This housing holds the pan drive of a camera robot at the end of its jib, with the whole head hanging from it. From the reducer's seat, going back along the axis: the reducer has a 115 mm body, 32.5 mm deep, and a 147 mm flange with twelve M5 screws on a 132 mm circle. An 85 mm motor stator is glued in from 51 to 64 mm, with 80 mm windings for 5 mm beyond. A 66 mm brake (three M3 on 58 mm), a sensor bracket (two M4, 100 mm apart) and a cover (four M4 in a 106 mm square) stand on a plane at 78 mm, and the motor's 28 mm shaft passes through. The jib's end face is 62 mm from the axis, with clearance for M8 at ±45 mm, 24 and 66 mm back; its underside is 10 mm back. The worst tilting moment is 570 N m. Six a year.

Reducer, stator and brake must share one axis, so I want their seats in one solid piece. At six a year a casting pattern isn't worth making. The housing is milled from 6061-T6 and anodised black.

The body is a 124 mm square, so that a flat side lies on the jib's end. The reducer's seat leaves 4.5 mm of wall at the middle of each side. The M8 threads therefore sit at ±45 mm, where the bore curves away and 15 mm of thread fits. Under 570 N m the pair farther from the tipping edge takes about 5 kN a screw.

The reducer's screw circle is wider than the square, so a 145 mm flange with rounded corners carries it. It is 9 mm thick and passes under the jib with 1 mm to spare.

Inside, the bores step down from 115 to 85 for the stator, 81 for its windings and 44 where the shaft passes. A 6 mm floor carries the brake. A 6.5 mm hole lets the motor leads out.

The model, in FreeCAD:

```python
"""Pan housing. Its flange passes under the jib.

z = 0 is the reducer's seat, and z points down toward the reducer's output: depths going back are negative. +y faces the jib's end.
"""

import math
import FreeCAD as App
import Part
from FreeCAD import Vector

Y, Z = Vector(0, 1, 0), Vector(0, 0, 1)
SIDES = (1, -1)
PITCH = {3: 0.5, 4: 0.7, 5: 0.8, 6: 1, 8: 1.25, 10: 1.5, 12: 1.75, 16: 2, 24: 3}  # ISO 261 coarse
LEAD_IN = 0.5


def sin(degrees):
    return math.sin(math.radians(degrees))


def cos(degrees):
    return math.cos(math.radians(degrees))


def spot(x, y, z, normal=Z):
    """A place, with the normal of the face that it lies on."""
    return Vector(x, y, z), normal


def grid(dx, dy, z=0, normal=Z, x=0, y=0):
    """The corners of a rectangle about (x, y)."""
    return [spot(x + a, y + b, z, normal) for a in sorted({-dx / 2, dx / 2}) for b in sorted({-dy / 2, dy / 2})]


def ring(circle, count, z=0, normal=Z, start=0):
    """A bolt circle about the z axis."""
    return [spot(circle / 2 * cos(start + 360 * k / count), circle / 2 * sin(start + 360 * k / count), z, normal) for k in range(count)]


def on(base, places):
    return [(base + point, normal) for point, normal in places]


def lifted(places, by):
    """The same places, moved along their own normals."""
    return [(point + normal * by, normal) for point, normal in places]


def drill(body, places, d, depth):
    return body.cut([Part.makeCylinder(d / 2, depth, point, normal * -1) for point, normal in places])


def tap_blind(body, places, m, depth):
    """The thread at its major diameter, and the core hole three pitches deeper."""
    body = drill(body, places, m - PITCH[m], depth + 3 * PITCH[m])
    return drill(body, places, m, depth)


def seat(body, places, d, depth):
    """A bore that fits, with its lead-in."""
    body = drill(body, places, d, depth)
    return body.cut([Part.makeCone(d / 2 + LEAD_IN, d / 2, LEAD_IN, point, normal * -1) for point, normal in places])


def prism(half, depth, radius):
    """A square block below z = 0, with round upright edges."""
    block = Part.makeBox(2 * half, 2 * half, depth, Vector(-half, -half, -depth))
    return block.makeFillet(radius, [e for e in block.Edges if e.BoundBox.ZLength > depth / 2])


JIB_LOW = 405
JIB_HALF = 62
PAN_SEAT = 395
MODULE_HALF = JIB_HALF
MODULE_BACK = -72
PAN_HOUSING_SCREWS = [spot(s * 45, MODULE_HALF, z, Y) for s in SIDES for z in (-24, -66)]
# strain wave reducer 32, hollow unit with output bearing for 580 N m and seals, 100 to 1, 137 N m
PAN_UNIT = dict(outside=147, flange=11, body=115, depth=32.5, m=5, screws=ring(132, 12, 11), longer=6)
STACK_TO = -58
BRAKE_SCREWS, BRIDGE_SCREWS, COVER_SCREWS = ring(58, 3, MODULE_BACK, -Z, 30), grid(100, 0, MODULE_BACK, -Z), grid(106, 106, MODULE_BACK, -Z)
LEAD_HOLE = (0, 37)


def joint_housing(body, unit):
    """The seats of reducer and stator, and the holes of the motor end."""
    longer = unit["longer"]
    top, back = [spot(0, 0, 0)], Vector(0, 0, -longer)
    body = body.fuse(prism(MODULE_HALF, longer - MODULE_BACK, 5)).removeSplitter()
    body = seat(body, top, unit["body"], unit["depth"] + 1)
    body = drill(body, top, 85, longer - STACK_TO)
    body = drill(body, top, 81, longer + 66)
    body = drill(body, top, 44, longer - MODULE_BACK)
    body = drill(body, on(back, [spot(*LEAD_HOLE, MODULE_BACK, -Z)]), 6.5, 12)
    body = tap_blind(body, lifted(unit["screws"], -unit["flange"]), unit["m"], unit["flange"])
    body = tap_blind(body, on(back, [*BRIDGE_SCREWS, *COVER_SCREWS]), 4, 10)
    return drill(body, on(back, BRAKE_SCREWS), 3, 6)


half = PAN_UNIT["outside"] / 2 - 1
housing = prism(half, JIB_LOW - PAN_SEAT - 1, 40)
housing = joint_housing(housing, PAN_UNIT)
housing = tap_blind(housing, PAN_HOUSING_SCREWS, 8, 15)

result = housing.removeSplitter()
Part.show(result)
```
